- One sheet of a servo rotor's core. 64 sheets, insulated and bonded, make 22.8 mm; 3.2 million a year.
- Datum: the shaft axis.
- Shaft: knurled seat, 16.09 mm over its crests; the core is pressed on.
- Magnets: ten in a row, evenly spaced, flat-backed, 8.4 mm wide, with their backs 13.5 mm from the axis.
- There are two such rows, one behind the other, each on half of the core. The rear row must stand 3° round from the front one.
- The sheets have to be lined up while they are bonded.
- Duty: 2.24 Nm through the whole core, up to 6,000 rpm, with 250 Hz in the stator at 3,000 rpm.

Two rows 3° apart would normally need two sheets or a jig that turns half the stack. Here one sheet does both. Two 2 mm holes for stacking pins lie opposite each other, 1.5° off the middle of a flat. Turned over on the same pins, the sheet puts its flats 1.5° to the other side, 3° from the first half.

The outline is a ten-sided polygon with flats 13.5 mm from the axis. Each flat is about 8.6 mm long and seats an 8.4 mm magnet. The pin holes, at radius 10.7, leave 1.7 mm of steel toward the bore and 1.8 mm toward the flat.

M270-35A, 0.35 mm thick, fills the 0.356 mm pitch with its coating and bond. Bore, holes and flats are stamped in one stroke, so their positions don't depend on the strip's feed. The 16 mm bore gives 0.09 mm of press on the knurl.

CAD program (build123d, mm):

```python
"""Rotor lamination. The holes for the stacking pins lie half the stagger off a flat: the rear half of the core is turned over on the same pins."""

from math import cos, dist, radians, sin
from build123d import *

SHEET = 0.35
POLES, STAGGER = 10, 3
CORE_FLAT, CORE_BORE = 13.5, 16
STACKING_R, STACKING_D = 10.7, 2


def polar(r, angle):
    return r * cos(radians(angle)), r * sin(radians(angle))


def circle_of(r, count, start=0):
    return [polar(r, start + 360 / count * k) for k in range(count)]


def outline(corners, plane=Plane.XY):
    """A closed outline through (x, y) or (x, y, corner radius)."""
    points = [c[:2] for c in corners]
    if sum(a[0] * b[1] - a[1] * b[0] for a, b in zip(points, points[1:] + points[:1])) < 0:
        points.reverse()
    with BuildSketch(plane) as sketch:
        Polygon(*points, align=None)
        for radius in sorted({c[2] for c in corners if len(c) > 2}):
            spots = [c[:2] for c in corners if c[2:] == (radius,)]
            fillet([v for v in sketch.vertices() if any(dist((v.X, v.Y), p) < 0.001 for p in spots)], radius)
    return sketch.sketch


CORE = [(*p, 0.3) for p in circle_of(CORE_FLAT / cos(radians(180 / POLES)), POLES, 180 / POLES)]
STACKING_HOLES = circle_of(STACKING_R, 2, STAGGER / 2)

with BuildPart() as sheet:
    extrude(outline(CORE), SHEET)
    Hole(CORE_BORE / 2)
    with Locations(*STACKING_HOLES):
        Hole(STACKING_D / 2)

result = sheet.part
```
